A drone's tail surface turns as a whole on an 8 mm shaft. I need the housing that holds the shaft's two bearings and is fixed inside a plastic fairing on the hull.

The bearings are type 688, shielded: 8 mm bore, 16 mm outside, 5 mm wide. Their outer rings start at 11 mm diameter on the face; nothing fixed may touch inside that. Measured inward along the shaft from the surface's root, the housing may begin at 2 mm, and a lever needs the room from 62 mm. The fairing is 25 mm thick at the shaft at its thin end. It holds the housing only as far as the hull's skin, which the shaft's axis crosses at 44 mm; from there the housing stands free inside the hull.

At 35 m/s the surface carries 24 N, centred 115 mm out from its root. A pushrod on the lever adds up to 110 N. The surface must not rattle, and the bearings stay in for life. Engine vibration and damp are normal there. Each drone has two, which makes 120 a year.

Play in the bearings would show as flutter, so both seats must be round, in line and tight. I turn the housing from 6061-T6 bar.

It is 58 mm long, which puts the bearing centres 53 mm apart. The 24 N then load the outer bearing with 24 x (115 + 4.5 + 53) / 53 = 78 N, before the pushrod's share. A shorter housing would raise that.

Each end has a seat 5 mm deep and 15.985 mm in diameter, a light press on the 16 mm ring. Between them the bore is 13.5 mm. This leaves a shoulder 1.2 mm high that touches only the outer ring.

The outside is 19 mm, which leaves 1.5 mm of wall round the bearings and fits the fairing with plastic to spare. It is plain, so it can be bonded wherever the fairing holds it, about 42 of its 58 mm, with 0.3 mm chamfers to lead it in. The end with the inner bearing stands free in the hull.

The part in FreeCAD (millimetres):

```python
"""Fin tube. z = 0 is its inner end, 60 mm in from the surface's root, and z runs outward along the shaft."""

import FreeCAD as App
import Part
from FreeCAD import Vector

BEARING_PRESS = 0.015
FIN_TUBE_D = 19
FIN_TUBE_LENGTH = 58


def turned(profile, bore=0):
    """A round piece from its outer profile."""
    points = [(bore / 2, profile[0][1]), *profile, (bore / 2, profile[-1][1])]
    points.append(points[0])
    wire = Part.makePolygon([Vector(x, 0, z) for x, z in points])
    return Part.Face(wire).revolve(Vector(0, 0, 0), Vector(0, 0, 1), 360)


FIN_TUBE_BORE, BEARING_688 = 13.5, (8, 10.6, 11, 16, 5)  # bore, the rings' facing diameters, outside, width
FIN_TUBE_PROFILE = [(FIN_TUBE_D / 2 - 0.3, 0), (FIN_TUBE_D / 2, 0.3), (FIN_TUBE_D / 2, FIN_TUBE_LENGTH - 0.3), (FIN_TUBE_D / 2 - 0.3, FIN_TUBE_LENGTH)]


def make_fin_tube():
    tube = turned(FIN_TUBE_PROFILE, FIN_TUBE_BORE)
    for start in (0, FIN_TUBE_LENGTH - BEARING_688[4]):
        tube = tube.cut(Part.makeCylinder((BEARING_688[3] - BEARING_PRESS) / 2, BEARING_688[4], Vector(0, 0, start)))
    return tube


result = make_fin_tube()
Part.show(result)
```
